This is the one-piece shaft of a 100 W servo motor, with positions given from the mounting face, plus toward the load. It carries a 12 mm bore bearing from -5 to +1, a pressed rotor core of 13 mm bore from -25 to -10.3, a pressed brake hub of 10.5 mm bore from -40 to -34, an 8 mm bore bearing from -61 to -55 and, behind that and a 0.3 mm shim, an encoder hub with a 6 mm bore 5 mm deep, which an M3 screw must clamp against the bearing. The customer's coupling needs 8 h6 over the last 20 mm up to +25, a 3 x 3 x 12.5 mm key and an M3 thread in the end; loads are 1.11 N m, 69 N radially at +12.5 and 59 N along the axis, and 30,000 are needed a year.

Everything has to slide on from one end or the other, so the diameters fall both ways from a 15 mm collar. Core, brake hub and rear bearing come from behind, the front bearing from the load side.

C45 bar is turned from both ends, and the seats are ground between centres, which sit in the countersinks of the two M3 threads. Both are 60° cones, 3.8 mm wide at the mouth and so 0.7 mm deep down to the thread; in 90° countersinks, a grinder's 60° centres would bear on the thread's edge. Core and hub sit on knurls 0.06 mm over their bores. The shaft is 0.5 mm thinner ahead of each knurl, so the part slides freely up to it. Reliefs 0.9 mm wide let the wheel run out at both bearing shoulders.

The 8 mm end starts at +3 with a 0.5 mm root radius. Bending there is 69 × 9.5 / 50.3 = 13 MPa, and peak torque adds 1,110 / 100.5 = 11 MPa of shear, so strength isn't the limit.

The tight spot is the tip: the keyway is 1.8 mm deep and leaves 0.7 mm over the M3 thread, 0.3 mm at its countersink. At the rear, the 6 mm stub stops 0.6 mm short of the encoder hub's floor, so the screw clamps the bearing and not the shaft's end.

The part in OpenSCAD (millimetres):

```openscad
// Shaft. z = 0 is its rear end, the mounting face lies at z = 65.7, and +z points toward the load.
// Names that end in _Z are heights above the back of the encoder cap, 11.8 behind the shaft's rear end.

$fn = 96;
eps = 0.01;

CAP_H = 16.5;  // encoder cap
BRACKET_L = 16;  // rear bracket
HOUSING_L = 45;  // joint face to mounting face
PILOT_H = 3;
LIP_T = 1.2;  // wall ahead of the front bearing
LEAD_IN = 0.3;  // chamfer where a piece is pushed in
SLIP = 0.02;  // play of a located seat
PITCH = 0.5;  // M3, ISO 261 coarse
FRONT_BEARING = [12, 24, 6];  // 6901
REAR_BEARING = [8, 19, 6];  // 698
WASHER_H = 0.8;  // working height
SHEET = 0.35;
SHEETS = 42;
STACK = SHEETS * SHEET;
STACK_DEEP = 10.3;  // mounting face to rotor core
SHAFT_D = 8;  // h6
SHAFT_OUT = 25;
TIP_CHAMFER = 0.5;
SHAFT_ROOT_R = 0.5;
TIP_SINK_D = 3.8;  // mouth of the 60 degree centres, at both ends
TIP_THREAD = 6;  // M3
KEY = [3, 12.5];  // 3 x 3 parallel key, section to DIN 6885
KEYWAY = [1.8, 14];  // depth to DIN 6885
COLLAR_D = 15;
CORE_SEAT_D = 13;  // knurled
HUB_SEAT_D = 10.5;  // knurled
NECK = 0.5;  // the shaft is this much thinner ahead of each knurl
KNURL_FIT = 0.06;
BEARING_FIT = 0.004;  // k5, in bearings with more than normal clearance
ENCODER_SEAT = [6, 4.7];  // diameter, and length behind the bearing
ENCODER_THREAD = 7.5;  // M3
UNDERCUT = [0.9, 0.15];  // grinding relief: width and depth
YOKE_H = 12;
AIR_GAP = 0.12;  // of the brake when new
ARMATURE_T = 2.5;
HUB_H = 6;
HUB_CLEAR = 0.4;  // above the armature
BRACKET_Z = CAP_H;
HOUSING_Z = BRACKET_Z + BRACKET_L;
FACE_Z = HOUSING_Z + HOUSING_L;
TIP_Z = FACE_Z + SHAFT_OUT;
WASHER_Z = FACE_Z + PILOT_H - LIP_T - WASHER_H;
FRONT_BEARING_Z = WASHER_Z - FRONT_BEARING[2];
STACK_TOP = FACE_Z - STACK_DEEP;
STACK_Z = STACK_TOP - STACK;
YOKE_Z = BRACKET_Z + REAR_BEARING[2];
ARMATURE_Z = YOKE_Z + YOKE_H + AIR_GAP;
LINING_Z = ARMATURE_Z + ARMATURE_T;
HUB_Z = LINING_Z + HUB_CLEAR;
SHAFT_Z = BRACKET_Z - ENCODER_SEAT[1];

// A blind hole is drilled two pitches past its thread.
function drill_depth(thread) = thread + 2 * PITCH;

// A blind tapped hole that goes down from z = 0.
module tapped_hole(d, thread) {
    core = (d - PITCH) / 2;
    deep = drill_depth(thread);
    rotate_extrude()
        polygon([[0, eps], [d / 2, eps], [d / 2, -thread], [core, -thread],
                 [core, -deep], [0, -deep - core * tan(20)]]);
}

// A 60 degree centre that goes down from z = 0.
module centre(d) {
    h = d / 2 / tan(30);
    translate([0, 0, -h])
        cylinder(h = h + eps, r1 = 0, r2 = (h + eps) * tan(30));
}

// diameter, and height of the upper end above the shaft's rear end
SHAFT_STEPS = [for (s = [
    [ENCODER_SEAT[0] - SLIP, BRACKET_Z + LEAD_IN],
    [REAR_BEARING[0] + BEARING_FIT, YOKE_Z],
    [HUB_SEAT_D - NECK, HUB_Z - LEAD_IN],
    [HUB_SEAT_D + KNURL_FIT, HUB_Z + HUB_H],
    [CORE_SEAT_D - NECK, STACK_Z - LEAD_IN],
    [CORE_SEAT_D + KNURL_FIT, STACK_TOP],
    [COLLAR_D, FRONT_BEARING_Z],
    [FRONT_BEARING[0] + BEARING_FIT, FACE_Z + PILOT_H],
    [SHAFT_D, TIP_Z]
]) [s[0], s[1] - SHAFT_Z]];
SHAFT_L = TIP_Z - SHAFT_Z;
SHAFT_ROOT = SHAFT_STEPS[7][1];
UNDERCUTS = [
    [SHAFT_STEPS[1][0], SHAFT_STEPS[1][1] - UNDERCUT[0]],
    [SHAFT_STEPS[7][0], SHAFT_STEPS[6][1]]
];

// [radius, height] from the rear end to the tip, with a lead-in on every step.
function shaft_contour() = [
    for (i = [0 : len(SHAFT_STEPS) - 1])
        let (
            last = i == len(SHAFT_STEPS) - 1,
            d = SHAFT_STEPS[i][0],
            end = SHAFT_STEPS[i][1],
            before = i > 0 ? SHAFT_STEPS[i - 1][0] : 0,
            start = i > 0 ? SHAFT_STEPS[i - 1][1] : 0,
            after = last ? 0 : SHAFT_STEPS[i + 1][0],
            step = (d - before) / 2,
            rise = min(LEAD_IN, step),
            fall = last ? TIP_CHAMFER : LEAD_IN
        )
        each concat(
            step > LEAD_IN ? [[d / 2 - rise, start]] : [],  // a low step is all chamfer
            [[d / 2, start + max(rise, 0)]],
            d > after ? [[d / 2, end - fall], [d / 2 - fall, end]] : [[d / 2, end]]
        )
];

module shaft_section() {
    difference() {
        polygon(concat([[0, 0]], shaft_contour(), [[0, SHAFT_L]]));
        for (u = UNDERCUTS)
            translate([u[0] / 2 - UNDERCUT[1], u[1]])
                square([(COLLAR_D - u[0]) / 2 + UNDERCUT[1], UNDERCUT[0]]);
    }
    // fillet at the root of the shaft end
    translate([SHAFT_D / 2, SHAFT_ROOT])
        difference() {
            translate([-eps, -eps])
                square(SHAFT_ROOT_R + eps);
            translate([SHAFT_ROOT_R, SHAFT_ROOT_R])
                circle(SHAFT_ROOT_R);
        }
}

module keyway() {
    width = KEY[0] - SLIP;
    translate([0, SHAFT_D / 2 + eps, SHAFT_L])
        rotate([90, 0, 0])
            linear_extrude(KEYWAY[0] + eps)
                hull()
                    for (side = [-1, 1])
                        translate([0, side * (KEYWAY[1] - width / 2)])
                            circle(d = width);
}

difference() {
    rotate_extrude()
        shaft_section();
    translate([0, 0, SHAFT_L]) {
        tapped_hole(3, TIP_THREAD);
        centre(TIP_SINK_D);
    }
    rotate([180, 0, 0]) {  // holds the encoder hub
        tapped_hole(3, ENCODER_THREAD);
        centre(TIP_SINK_D);
    }
    keyway();
}
```
